Room light leaks into our plate reader between the chamber's front wall and the outer shell, all round the loading slot. Please close that gap.

Datum: top of the chamber's deck, middle of the slot. The wall's slot is 120 wide and 43 high, centred 29.5 up. A switch stands against its right edge, so nothing may narrow the opening. The deck is 8 mm thick, and its front edge is flush with the wall, with a joint between them. Below the deck a light cup, 158 wide, touches its underside.

The shell's frame faces the wall at 3.9 mm near the top, closing to 3.2 at the deck's underside. Its own slot is 118 wide, from 6 to 53 up. The frame's flat back reaches 66 up, and 73 to each side of the slot's middle. The shell must not be pushed out of shape. Up to 65 °C; 600 a year.

The gap tapers by 0.7 mm, and moulded shells vary, so the seal has to be soft. Black foam sheet, 5 mm thick, is squeezed by 1.1 mm at the top and 1.8 mm at the bottom. That is 22 to 36%, enough to follow the taper with little push on the shell, provided the foam is a soft open-cell grade that takes no more than 5 kPa at 40% squeeze. About 49 cm² is pressed, so it then pushes with 25 N at most; a firm sponge rubber at 50 kPa would push with about 250 N.

It is one flat frame, cut from sheet and stuck to the wall, with no joints at the corners for light to find. The opening repeats the wall's 120 x 43 mm, so the switch stays free.

The outline is 158 x 72 mm. It runs from 8 mm below the deck's top to 64 mm above it. The lower strip therefore covers the joint between wall and deck and ends level with the light cup, at the cup's width. The strips are 19 mm wide at the sides, 13 above and 16 below. After the shell's slightly taller slot, about 11 mm still presses along the top. At each side the inner 13 mm press, as the frame's flat back ends there.

CAD program (build123d, mm):

```python
"""Slot gasket. Black foam, squeezed between the front wall and the shell's frame.

The origin lies level with the deck's top, 29 mm left of the slot's middle, on the wall's face.
x runs to the right, y up, z toward the shell.
"""

from build123d import *

CUT = Mode.SUBTRACT
SLOT_X = 29
SILL = 128
SLOT_Z = (166, 213)


def about(middle, size):
    return middle - size / 2, middle + size / 2


DECK_Z = 152
DECK_T = 8
OPTICS_Z = 226
DECK_TOP = DECK_Z + DECK_T
GASKET_T = 5
CHAMBER_SLOT = (120, 43)
CHAMBER_SLOT_AT = (SLOT_X, sum(SLOT_Z) / 2 - DECK_TOP)
CUP_SIZE = (156, 34, DECK_Z - SILL + 5.5)


def slab(x, y, t, r=3):
    with BuildPart() as part:
        with BuildSketch(), Locations((sum(x) / 2, sum(y) / 2)):
            RectangleRounded(x[1] - x[0], y[1] - y[0], r)
        extrude(amount=t)
    return part.part


x = about(SLOT_X, CUP_SIZE[0] + 2)
z = (-DECK_T, OPTICS_Z - DECK_TOP - 2)
t = GASKET_T
r = 1

with BuildPart() as part:
    add(slab(x, z, t, r))
    with BuildSketch(), Locations(CHAMBER_SLOT_AT):
        RectangleRounded(*CHAMBER_SLOT, 1.5)
    extrude(amount=t, mode=CUT)

result = part.part
```
